The body of a slim spindle motor carries its stator, end shields and terminals; 3,000 are needed a year, and positions count from the shaft axis at mid-length, x to the drive end, z up. The core, 57.09 mm across and 90 long, is centred at x=2, with coil ends 55 across; end shields with 99H7 recesses, 3 deep, seat at x=±53, have M4 rods at y=±21, z=±40, and pass fan air above and below the core for 100 W; M6 foot screws come at (±40,±12), z=−51; 200 N pushes sideways at x=56; width may reach 70. The top takes a 58 mm square cover at (−24,0) with M4 screws at (−2.5,−21.5) and (−45.5,21.5), a 38×25 terminal board at (−25,−7) with M3 screws 6.5 either side, earth screws M4 (−11,18) and M3 (−2.5,21.5), six leads in a pressed-in silicone bush, 7.7 mm across, at (−45,10.5), a 4 mm core pin at (38.5,0) and 2 mm rivets at (38.5,±24).

Heat and width set the section: a tube round the core, flat sides 63 mm apart, and an air duct above and below with three ribs each. The tube is 5 mm thick in the ducts and 3 mm at the sides.

Leads and core pin must cross the upper duct, so bosses of 14 and 10 mm are cast right across it. Such ducts need sand cores, hence a sand casting in A356 with 1° draft and 2 mm of stock on machined faces. Foot bosses give the M6 screws 12.5 mm of thread.

The seat is bored to 57 mm, so the core shrinks in 0.09 tight against a shoulder. The shoulder's 55.5 mm bore passes the coil end. Spigots are turned to 98.99 mm, as the shrink fit swells them slightly. Grooves of 3 mm radius in the duct corners clear the tie rods.

A 39 × 26 mm pocket, 3 deep, takes the board. Two 4 mm holes in the top locate the body for shrinking.

The model, in CadQuery:

```python
"""Housing."""

from math import hypot, radians, sqrt, tan
import cadquery as cq

LENGTH, WIDTH, HEIGHT, AXIS_H = 106, 63, 104, 51
TOP = HEIGHT - AXIS_H
TOP_R, DRAFT = 2, 1
STOCK = 2  # on faces that are machined
SPIGOT_SWELL = 0.01  # what the core's shrink fit adds
SPIGOT_D, SPIGOT_L = 99 - SPIGOT_SWELL, 3  # h7, centres the end shields
END = LENGTH / 2 + SPIGOT_L
FRONT_BORE, LEAD_IN = 55.5, 0.3
BORE, PILOT_L, RELIEF_L = 57, 3, 2  # H6 core seat, from a taper at the rear to a relieved shoulder in front
CAST_BORE = FRONT_BORE - 2 * STOCK
TUBE_R, DUCT_R, DUCT_W, DUCT_FILLET = 33.5, 45, 56, 2
DUCT_SHOULDER = 37
ROD_Y, ROD_Z, ROD_R = 21, 40, 3  # corner grooves; they clear the end shields' M4 tie rods
RIB_YS, RIB_L, RIB_T, RIB_H, RIB_NOSE, RIB_EDGE = (-14.5, 0, 14.5), 111, 3.2, 4.5, 2.5, 1.2
PINS, PIN_D = [(13, -24.5), (5.5, 21)], 4  # flush pins fill the two holes that locate the housing on the shrinking fixture
PIN_DEPTH = 7
PIN_HOLE = PIN_D - 0.02
FOOT_HOLES = [(x, y) for x in (-40, 40) for y in (-12, 12)]  # M6
FOOT_THREAD, FOOT_BOSS_D = 12.5, 12
M6, M4, M3 = 6, 4, 3
WALL_HOLE_DEPTH = 14.5  # foot and cover screws lie outside the seal, and go through into the ducts
BOARD_DEPTH, BOND_DEPTH, EARTH_DEPTH = 5, 6, 7  # threads inside the seal are blind
BOX_X = -24
CORE_DRAFT = 2
SCREW_OFFSET = 21.5
COVER_HOLES = [(SCREW_OFFSET, -SCREW_OFFSET), (-SCREW_OFFSET, SCREW_OFFSET)]
BOND_AT = (SCREW_OFFSET, SCREW_OFFSET)
BOARD_X = -25
BOARD_Y = -7
BOARD_L = 38
BOARD_W = 25
BOARD_R = 6
POCKET_L, POCKET_W, POCKET_R, POCKET_H = BOARD_L + 1, BOARD_W + 1, BOARD_R + 0.5, 3
PITCH = 13
BOARD_HOLES = [(-PITCH / 2, 0), (PITCH / 2, 0)]
EARTH_AT, LEAD_AT, LEAD_HOLE = (-11, 18), (-45, 10.5), 7.5
CHANNEL_W, CHANNEL_H, EXIT_TURN = 11, 2, 22.5  # the leads leave the stator this far round from the top
PLATE_X = 38.5
RIVET_YS = (-24, 24)
RIVET_D = 2
RIVET_DEPTH = 5.5
RIVETS = [(PLATE_X, y) for y in RIVET_YS]
COVER_SCREWS = [(BOX_X + x, y) for x, y in COVER_HOLES]
BOARD_SCREWS, BOND_SCREW = [(BOARD_X + x, BOARD_Y + y) for x, y in BOARD_HOLES], (BOX_X + BOND_AT[0], BOND_AT[1])
CORE_PIN_AT = (PLATE_X, 0)
CORE_PIN_D = 4
TOP_HOLES = [(M4, WALL_HOLE_DEPTH, COVER_SCREWS), (M4, EARTH_DEPTH, [EARTH_AT]), (M3, BOND_DEPTH, [BOND_SCREW]),
             (M3, POCKET_H + BOARD_DEPTH, BOARD_SCREWS), (PIN_HOLE, PIN_DEPTH, PINS), (RIVET_D, RIVET_DEPTH, RIVETS),
             (LEAD_HOLE, TOP, [LEAD_AT]), (CORE_PIN_D, TOP, [CORE_PIN_AT])]
UPPER_BOSSES = [(14, 0, [LEAD_AT]), (10, 0, [CORE_PIN_AT]), (9, 41.5, BOARD_SCREWS)]
LOWER_BOSSES = [(FOOT_BOSS_D, AXIS_H - FOOT_THREAD, FOOT_HOLES)]
CORE_L = 90
STATOR_X = 2  # the core sits this far toward the drive end
SHOULDER_X = STATOR_X + CORE_L / 2


def drafted(width, bottom, top):
    """A section that is widest at axis height, where the mould parts."""
    side = [(width / 2 - abs(z) * tan(radians(DRAFT)), z) for z in (bottom, 0, top)]
    return side + [(-y, z) for y, z in reversed(side)]


def duct(bosses):
    """The air in a duct, round its three ribs and its bosses."""
    outline = drafted(DUCT_W, -1, TOP)
    section = (
        cq.Sketch()
        .circle(DUCT_R)
        .rect(DUCT_W, 2 * DUCT_SHOULDER)
        .push([(-ROD_Y, DUCT_SHOULDER), (ROD_Y, DUCT_SHOULDER)])
        .slot(2 * (ROD_Z - DUCT_SHOULDER), 2 * ROD_R, angle=90)
        .reset()
        .clean()
        .polygon([*outline, outline[0]], mode="i")
        .circle(TUBE_R, mode="s")
        .clean()
        .vertices("<Y")
        .fillet(DUCT_FILLET)
        .reset()
    )
    middle = cq.Workplane("YZ").placeSketch(section)
    reach = END + 2 * STOCK
    air = middle.extrude(reach).union(middle.extrude(-reach))

    rib_profile = cq.Sketch().rect(RIB_L, 2.5 * RIB_H).vertices().fillet(RIB_NOSE).reset()
    for y in RIB_YS:
        rib_top = sqrt(TUBE_R**2 - y**2) + RIB_H
        middle = cq.Workplane("XZ", origin=(0, y, rib_top - 2.5 * RIB_H / 2)).placeSketch(rib_profile)
        rib = (
            middle.extrude(RIB_T / 2)
            .union(middle.extrude(-RIB_T / 2))
            .faces("|Y").edges().fillet(RIB_EDGE)
        )
        air = air.cut(rib)
    floor = max(air.faces().vals(), key=lambda face: len(face.innerWires()))
    air = air.newObject([edge for wire in floor.innerWires() for edge in wire.Edges()]).fillet(RIB_EDGE)

    for d, z, places in bosses:
        boss = (
            cq.Workplane("XY", origin=(0, 0, z))
            .pushPoints(places)
            .circle(d / 2)
            .extrude(TOP - z, taper=-CORE_DRAFT if z else 0)
        )

        def at_ceiling(edge):
            """Whether an edge is where one of these bosses meets the duct's outer wall."""
            c = edge.Center()
            return (c.z > ROD_Z and edge.geomType() not in ("LINE", "CIRCLE")
                    and any(hypot(c.x - x, c.y - y) < d / 2 for x, y in places))

        air = air.cut(boss).edges().filter(at_ceiling).fillet(RIB_EDGE if z else DUCT_FILLET)
    return air


def ducts():
    return duct(UPPER_BOSSES), duct(LOWER_BOSSES).rotate((0, 0, 0), (1, 0, 0), 180)


def lead_channel():
    """The leads are fed up the bush first, and are drawn along this groove as the stator slides in."""
    return (
        cq.Workplane("YZ", origin=(LEAD_AT[0], 0, BORE / 2 + CHANNEL_H - CHANNEL_W / 2))
        .rect(CHANNEL_W, CHANNEL_W)
        .extrude(-END - STOCK - LEAD_AT[0])
        .edges("|X").fillet(CHANNEL_H)
        .rotate((0, 0, 0), (1, 0, 0), -EXIT_TURN)
    )


def housing_casting():
    """The body as cast, with stock on foot, top, ends and bore."""
    upper, lower = ducts()
    cored = cq.Workplane().add(upper).add(lower).add(lead_channel())
    outline = drafted(WIDTH, -AXIS_H - STOCK, TOP + STOCK)
    section = cq.Sketch().polygon([*outline, outline[0]]).circle(CAST_BORE / 2, mode="s")
    middle = cq.Workplane("YZ").placeSketch(section)
    return middle.extrude(END + STOCK).union(middle.extrude(-END - STOCK)).cut(cored)


# foot and top
housing = (
    housing_casting()
    .intersect(cq.Workplane("XY", origin=(0, 0, -AXIS_H)).box(2 * LENGTH, 2 * WIDTH, HEIGHT, centered=(True, True, False)))
    .edges("|X").edges(">Z").fillet(TOP_R)
)

# bore, end faces, spigots and shoulders
seat, front = BORE / 2, FRONT_BORE / 2
bore = [(-END, seat + LEAD_IN), (PILOT_L - END, seat), (SHOULDER_X - RELIEF_L, seat),
        (SHOULDER_X - RELIEF_L / 2, seat + LEAD_IN), (SHOULDER_X, seat + LEAD_IN), (SHOULDER_X, front),
        (END - LEAD_IN, front), (END, front + LEAD_IN)]
end = [(END, SPIGOT_D / 2 - LEAD_IN), (END - LEAD_IN, SPIGOT_D / 2), (LENGTH / 2, SPIGOT_D / 2), (LENGTH / 2, HEIGHT)]
turned = (
    cq.Workplane("XZ")
    .polyline([*bore, *end, *[(-x, r) for x, r in reversed(end)]])
    .close()
    .revolve(360, (0, 0, 0), (1, 0, 0))
)
housing = housing.intersect(turned)

pocket = (
    cq.Workplane("XY", origin=(BOARD_X, BOARD_Y, TOP))
    .rect(POCKET_L, POCKET_W)
    .extrude(-POCKET_H)
    .edges("|Z").fillet(POCKET_R)
)
housing = housing.cut(pocket)

housing = housing.cut(
    cq.Workplane("XY", origin=(0, 0, -AXIS_H)).pushPoints(FOOT_HOLES).circle(M6 / 2).extrude(WALL_HOLE_DEPTH)
)
for d, depth, places in TOP_HOLES:
    housing = housing.cut(
        cq.Workplane("XY", origin=(0, 0, TOP)).pushPoints(places).circle(d / 2).extrude(-depth)
    )

result = housing
```
